This piston works in the damper that brakes a prosthetic knee. It runs in a 25 mm aluminium bore with strokes of up to 40 mm, about once a second in walking, for years, in clean oil.

It goes on the end of a steel rod: an M8 x 1 stud, 8 mm long, below a 10 mm shoulder. Measured from that shoulder, the cylinder's floor comes as close as 9 mm when the knee folds, and the gland as close as 1.3 mm above when it straightens. The rod can be held only by its far end while the piston is tightened.

As the knee bends, up to 210 bar presses on the lower face. Oil must not slip past, but in free swing the piston has to slide with very little drag. 300 a year.

Low drag in an aluminium bore asks for a metal that won't seize there, so the piston is turned from phosphor bronze, with 0.04 mm of play.

It is 8.5 mm long and ends 0.5 mm short of the floor. One groove, 22 mm across and 2.1 wide, holds an O-ring under a PTFE cap ring. The O-ring pushes the slippery cap outward, so rubber never rubs on the bore.

The thread goes right through and pulls the piston against the rod's shoulder. Oil could creep up the thread, and years of changing load could loosen it, so a releasable anaerobic compound seals and locks it. Two 3 mm holes in the lower face take a pin spanner, as nothing may stand out there.

The shoulder is the tight spot. The pressure puts about 9.2 kN on a ring of some 22 mm², or 420 MPa if the thread takes none of it. That is close to what the bronze bears, so this seat needs a proof test.

The model, in CadQuery:

```python
"""Knee piston."""

import math
import cadquery as cq

SIDES = (-1, 1)
DRILL_POINT = 140
RUN_FIT = 0.04

KNEE_BORE = 25
KNEE_PISTON_T = 8.5

# Piston body with its seal groove
piece = (
    cq.Workplane("XY")
    .circle((KNEE_BORE - RUN_FIT) / 2)
    .extrude(-KNEE_PISTON_T)
    .faces("|Z")
    .edges()
    .chamfer(0.4)
)
groove = (
    cq.Workplane("XY")
    .workplane(offset=-5.7)
    .circle(KNEE_BORE / 2 + 1)
    .circle(22 / 2)
    .extrude(5.7 - 3.6)
)
piece = piece.cut(groove)

# M8 x 1 thread, right through, with its lead-in
piece = (
    piece.faces(">Z")
    .workplane(origin=(0, 0, 0))
    .hole(8)
    .faces(">Z")
    .edges(cq.selectors.RadiusNthSelector(0))
    .chamfer(0.1)
)

# Spanner holes, with the drill's point
point = 3 / 2 / math.tan(math.radians(DRILL_POINT / 2))
drill = (
    cq.Workplane("XZ")
    .polyline([(0, 0), (3 / 2, 0), (3 / 2, 3), (0, 3 + point)])
    .close()
    .revolve(360, (0, 0, 0), (0, 1, 0))
)
for s in SIDES:
    piece = piece.cut(drill.translate((0, s * 8, -KNEE_PISTON_T)))

result = piece
```
